Flux from a solenoid's core has to return round the outside of the coil to a steel collar at its lower end, and this part carries it, in 3,000 valves a year. With the bobbin's lower face as zero, the 23.9 mm collar passes up through the part on the axis, the bobbin is 36 mm across and 37.5 mm high, its lower edge cut back at front and rear along a 3 mm radius that ends upright 19 mm from the axis, and a steel plate 32 mm wide and 38 mm deep lies on it up to 41.5 mm, with a 9.6 mm wide tab reaching 4 mm further forward. At the rear a 9.6 mm wide tongue at 36 to 39 mm and two live terminals, 5.6 mm across the pair at 33 to 36 mm, must get out. The core's neck has 252 mm² and the coil gives 565 turns × 5.7 A; everything is moulded into a resin block from −5.5 to 43.5 mm, at least 34.5 mm wide and 48.5 mm deep, in a cabinet at 5 to 60 °C.

A U round the coil gives the flux two short ways back. Low-carbon steel DC01 carries it well, and at 3,000 a year laser cutting and bending need no press tool. It is zinc plated against rust.

The strip is 32 mm wide and 4 mm thick, so below their notches both legs together have 2 × 32 × 4 = 256 mm², as much as the core's neck. With the plate between them the legs stand 38 mm apart inside, which leaves 1 mm beside the bobbin. They end level with the plate's top. The bends have a 2.5 mm inside radius, which the bobbin's rounded lower edge clears.

Legs bent square would not do: a bend that opens by only 0.35° leaves a gap of 0.24 mm between leg and plate, which costs pull. So each leg is bent 0.35° inwards, within 0.35°, and both bear on the plate until the resin holds them. The model shows them before the plate goes in, with their tops 37.5 mm apart inside. At 0.7° that is 37 mm, which still passes the bobbin. A jig spreads the legs to let the plate in.

The base has a 24 mm hole, so the collar slides through with 0.1 mm play and the gap for the flux stays small. Its edge is only 4.5 mm from the bends, which would pull it out of round, so it is laser cut to 23 mm and bored to 24 mm after bending, before plating.

Both legs are notched 10 mm wide from the top. The front notch is 4 mm deep and locates the plate's tab. The rear one is 10.5 mm deep, which passes the tongue and leaves 2 mm under the terminals and 2.2 mm beside them. There that leg keeps 22 × 4 = 88 mm².

The model, in CadQuery:

```python
"""Yoke; z = 0 is the underside of its base, 4 mm below the bobbin's lower face, and the front is at -Y.

The _Z heights are counted from the valve's bottom flange, which puts the bobbin's lower face at 94.
"""

import cadquery as cq

COLLAR_D = 24
CASE_Z = 88.5
CASE_TOP_Z = 137.5
PLATE_T = 0.5
SKIN = 1.5  # resin under and over the iron
YOKE_T, YOKE_W, YOKE_INSIDE, YOKE_BEND_R = 4, 32, 38, 2.5
TOE_IN = 0.35  # degrees that each leg leans in, until the flux plate spreads them upright
LEAN = TOE_IN * 3.1416 / 180  # the slope of so small an angle
NOTCH_W = 10
NOTCH_Z = 125
PLATE_Z = CASE_TOP_Z - PLATE_T
YOKE_Z, YOKE_TOP_Z = CASE_Z + SKIN, PLATE_Z - SKIN
FLUX_Z = YOKE_TOP_Z - YOKE_T
STANDING = (True, True, False)

height, leg_y = YOKE_TOP_Z - YOKE_Z, YOKE_INSIDE / 2 + YOKE_T / 2


def leaning_block(half, low):
    """A block from low to the legs' top, whose front and rear lean in; half is half its depth at the base's upper face."""
    bottom, top = half - LEAN * (low - YOKE_T), half - LEAN * (height - YOKE_T)
    return (
        cq.Workplane("YZ", origin=(-YOKE_W / 2, 0, 0))
        .polyline([(-bottom, low), (bottom, low), (top, height), (-top, height)])
        .close()
        .extrude(YOKE_W)
    )

inside = (
    leaning_block(YOKE_INSIDE / 2, YOKE_T)
    .faces("<Z")
    .edges("|X")
    .fillet(YOKE_BEND_R)
)
yoke = (
    leaning_block(YOKE_INSIDE / 2 + YOKE_T, 0)
    .faces("<Z")
    .edges("|X")
    .fillet(YOKE_BEND_R + YOKE_T)
    .cut(inside)
)
for y, z in ((-leg_y, FLUX_Z - YOKE_Z), (leg_y, NOTCH_Z - YOKE_Z)):
    notch = cq.Workplane("XY", origin=(0, y, z)).box(NOTCH_W, 2 * YOKE_T, height, centered=STANDING)
    yoke = yoke.cut(notch)
yoke = yoke.faces("<Z").workplane(origin=(0, 0, 0)).hole(COLLAR_D)

result = yoke
```
